This is the wearing end of a fixed lathe centre: greased steel work turns on it at up to 1,500 rpm, in coolant and grit.

It sits in a blind steel pocket 11.15 mm across. From the pocket's flat floor as datum, the mouth is at 6.95 mm, and the floor's corner has a 0.5 mm fillet. Outside, the steel is a 60° cone, 11.15 mm across at the mouth; the point must continue it flush. The tip must be fixed for good, on wall and floor alike.

The work has 60° centre holes with pilots from 1 to 5 mm and mouths from 2.12 to 10.6 mm. None may bear on the steel. Holes with pilots of 4 mm and up bring 3,000 N of thrust and 1,500 N sideways, at worst all at the pilot's edge. Smaller holes bring a tenth.

Users regrind the cone, 1 mm along the axis in all. We make 5,000 a year and the price is tight.

Steel would score under grit, so the tip is tungsten carbide with 8% cobalt for toughness. Pressing and sintering gives the shape with little diamond grinding, and 5,000 a year pays for the die. A plain root under a cone has no undercut to trap it there. The program draws the tip as finished. To end flush, the cone is ground together with the steel after brazing, so the die must leave 0.3 mm on the cone's radius, which puts the cone 0.52 mm further up. The end stays at its drawn height, pressed 1.2 mm across, and grinding the cone brings it to 0.6 mm.

The tip is silver brazed. An 11 mm root leaves 0.075 mm a side, inside the 0.05 to 0.10 mm that the filler needs, and still covers a 10.6 mm hole. Three pips, 0.075 mm high on a 7 mm circle, keep that gap under the foot. A 0.6 mm chamfer clears the pocket's fillet. The root is 7 mm long, so regrinding by 1 mm still leaves 5.9 mm in the pocket.

The end is a 0.6 mm flat, which enters a 1 mm pilot and has no sharp tip to chip. Regrinding the cone by 0.52 mm uses the flat up, so users must grind the end back to 0.6 mm across each time. Bending peaks at about 125 MPa on a 4 mm pilot and 200 MPa on a 1 mm one, against a rupture strength near 2,000 MPa.

CAD program (CadQuery, mm):

```python
"""Tip. Carbide with 8% cobalt: a plain root under the end of the point.

Heights count from the foot, 0.075 mm above the pocket's floor.
"""

from math import radians, tan
import cadquery as cq

POINT_ANGLE = 60
APEX_D = 0.6  # a flat in place of the sharp end: the grinder's smallest round
TIP_D = 11
ROOT_L = 7
ROOT_CHAMFER = 0.6  # clears the pocket's corner
BRAZE_GAP = 0.075  # round the root and under its foot; the filler needs 0.05 to 0.1
PIPS = 3  # on the foot
PIP_D = 1.5
PIP_CIRCLE = 7
POINT_SLOPE = tan(radians(POINT_ANGLE / 2))
TIP_L = ROOT_L + (TIP_D - APEX_D) / 2 / POINT_SLOPE

tip = (
    cq.Workplane("XZ")
    .polyline([(0, 0), (TIP_D / 2, 0), (TIP_D / 2, ROOT_L), (APEX_D / 2, TIP_L), (0, TIP_L)])
    .close()
    .revolve(360, (0, 0), (0, 1))
    .faces("<Z")
    .edges()
    .chamfer(ROOT_CHAMFER)
)

# Pips stand on the pocket's floor and leave the filler its gap under the foot
pip = cq.Solid.makeCone(
    PIP_D / 2, PIP_D / 2 - BRAZE_GAP, BRAZE_GAP, dir=cq.Vector(0, 0, -1)
)
pips = cq.Workplane("XY").polarArray(PIP_CIRCLE / 2, 0, 360, PIPS).eachpoint(pip)

result = tip.union(pips)
```
